- A round push button near each upper corner of a toy's remote, worked by a thumb.
- Datum: the button's axis, with z = 0 on the circuit board's top; z points to the user.
- Switch: on the axis, its top at z 1.6. It clicks within about 0.2 mm of travel.
- Front shell: a 7.0 mm hole whose collar starts at z 12.5; the outer face is at z 15.8.
- A round peg on the shell, 2.0 mm in diameter, stands 11.2 mm to one side. It points toward the board, from a shoulder at z 12.3 down to z 9.9.
- The button must return by itself, not rattle, and stay on the shell while the shell lies face down during assembly.
- Production: 400,000 pieces a year.

A separate return spring would be one more piece to fit, so the button hangs on its own springy arm. The arm is 1.2 mm wide and 1 mm thick, with 6 mm free. The button stops 0.25 mm above the switch; with 0.2 mm of switch travel the arm bends by 0.45 mm. That takes about 0.4 N and stresses the arm to 0.4 N x 9.2 mm / 0.2 mm³ = 18 MPa, which ABS bears.

The arm ends in a 4 mm eye with a six-sided hole, 1.94 mm across flats. The flats bite on the 2 mm peg, so the key stays put without glue, and the corners leave room for the plastic to give.

The button is 6.4 mm across, 0.3 mm clear all round, and stands 1 mm proud. It is cored from below to a wall of about 1 mm, which avoids sink marks round the rim. A 2.2 mm stem reaches down to the switch. It is solid and twice as thick as the crown above it, so a slight sink may still show in the middle, in the button's shallow dish.

CAD program (build123d, mm):

```python
"""Corner key. Here z = 0 is the remote's back, 17.1 mm below the circuit board's top; the button's axis is x = y = 0."""

import math
from build123d import *

DRAFT = 0.6
RIB_PRESS = 0.06
CLUSTER, CLUSTER_PITCH = (31.5, -11.2), 5.6
KEYS = {                                         # diameter, places
    "large": (8, [(-15.6, -2.2), (15.6, -2.2)]),
    "small": (4.6, [(-15.6, 7.2), (15.6, 7.2)]),
    "corner": (6.4, [(-44.6, 25), (44.6, 25)]),
    "trim": (5.8, [(CLUSTER[0] + i * CLUSTER_PITCH, CLUSTER[1] + j * CLUSTER_PITCH) for i, j in ((1, 0), (0, 1), (-1, 0), (0, -1))]),
    "centre": (2.8, [CLUSTER]),
}
KEY_TOP = 33.9
KEY_STROKE = 0.25
WEB_Z, KEY_ARM_W, EYE_D, KEY_PEG_D, KEY_PEG_L = (28.4, 29.4), 1.2, 4, 2, 2.4  # the keys' arms and eyes
CORNER_EYE = (0, -11.2)
TACT_H = 1.6
RADIO_Z = 15.5
RADIO_T = 1.6


def outline(points, plane=Plane.XY):
    """A sketch from corners (u, v) or (u, v, radius)."""
    if sum(a[0] * b[1] - a[1] * b[0] for a, b in zip(points, [*points[1:], points[0]])) < 0:
        points = points[::-1]
    with BuildSketch(mode=Mode.PRIVATE) as sketch:
        Polygon(*(p[:2] for p in points), align=None)
        for p in points:
            if len(p) > 2 and p[2]:
                fillet(sketch.vertices().sort_by_distance((*p[:2], 0))[0], p[2])
    return plane * sketch.face()


def post(x, y, d, z, draft=0.6, mode=Mode.ADD):
    """A drafted boss or hole that has its full size at z[0] and narrows toward z[1]."""
    high = abs(z[1] - z[0])
    plane = Plane((x, y, z[0]), x_dir=(1, 0, 0), z_dir=(0, 0, math.copysign(1, z[1] - z[0])))
    shape = Solid.make_cone(d / 2, d / 2 - high * math.tan(math.radians(draft)), high, plane) if draft else Solid.make_cylinder(d / 2, high, plane)
    return add(shape, mode=mode)


def turned(profile, at=(0, 0, 0), mode=Mode.ADD):
    """A profile (r, z) revolved about an upright axis."""
    return revolve(outline(profile, Plane.XZ).moved(Location(at)), Axis(at, (0, 0, 1)), mode=mode)


def lean(high, draft=DRAFT):
    return abs(high) * math.tan(math.radians(draft))


RADIO_TOP = RADIO_Z + RADIO_T


def key(d, x=0, y=0):
    """A round key, hollow if it is large, with a stem that ends just above its tact switch."""
    r, stem, foot, (low, high) = d / 2, 1.1, RADIO_TOP + TACT_H + KEY_STROKE, WEB_Z
    dish = min(r - 0.6, 0.9)
    core = [(stem + 0.05, KEY_TOP - 1.3), (r - 1.08, KEY_TOP - 1.3), (r - 1, low)] if r > 2.5 else []
    return turned([(0, foot), (stem - lean(low - foot), foot), (stem, low), *core, (r, low), (r, high), (r - lean(KEY_TOP - high, 1), KEY_TOP, 0.3),
                   (dish, KEY_TOP), (dish - 0.2, KEY_TOP - 0.25), (0, KEY_TOP - 0.25)], (x, y, 0))


CORNER_KEY = [(KEYS["corner"][0], Vector(0, 0), Vector(CORNER_EYE))]
keys = CORNER_KEY
tie = ()

low, high = WEB_Z
with BuildPart() as group:
    with BuildSketch(Plane.XY.offset(low)):
        for a, b in (*(k[1:] for k in keys), *zip(map(Vector, tie), map(Vector, tie[1:]))):
            with Locations((a + b) / 2):
                Rectangle((b - a).length, KEY_ARM_W, math.degrees(math.atan2(b.Y - a.Y, b.X - a.X)))
        for corner in tie[1:-1]:
            with Locations(corner):
                Circle(KEY_ARM_W * 0.7)
        for d, at, _ in keys:
            with Locations(at):
                Circle(d / 2 - 0.4, mode=Mode.SUBTRACT)
    extrude(amount=high - low)
    for d, at, _ in keys:
        key(d, at.X, at.Y)
    for x, y in sorted({(eye.X, eye.Y) for _, _, eye in keys}):
        post(x, y, EYE_D, (high, high - KEY_PEG_L), 0)
        with BuildSketch(Plane.XY.offset(high)):
            with Locations((x, y)):
                RegularPolygon((KEY_PEG_D - RIB_PRESS) / 2, 6, major_radius=False)
        extrude(amount=-KEY_PEG_L, mode=Mode.SUBTRACT)

result = group.part
```
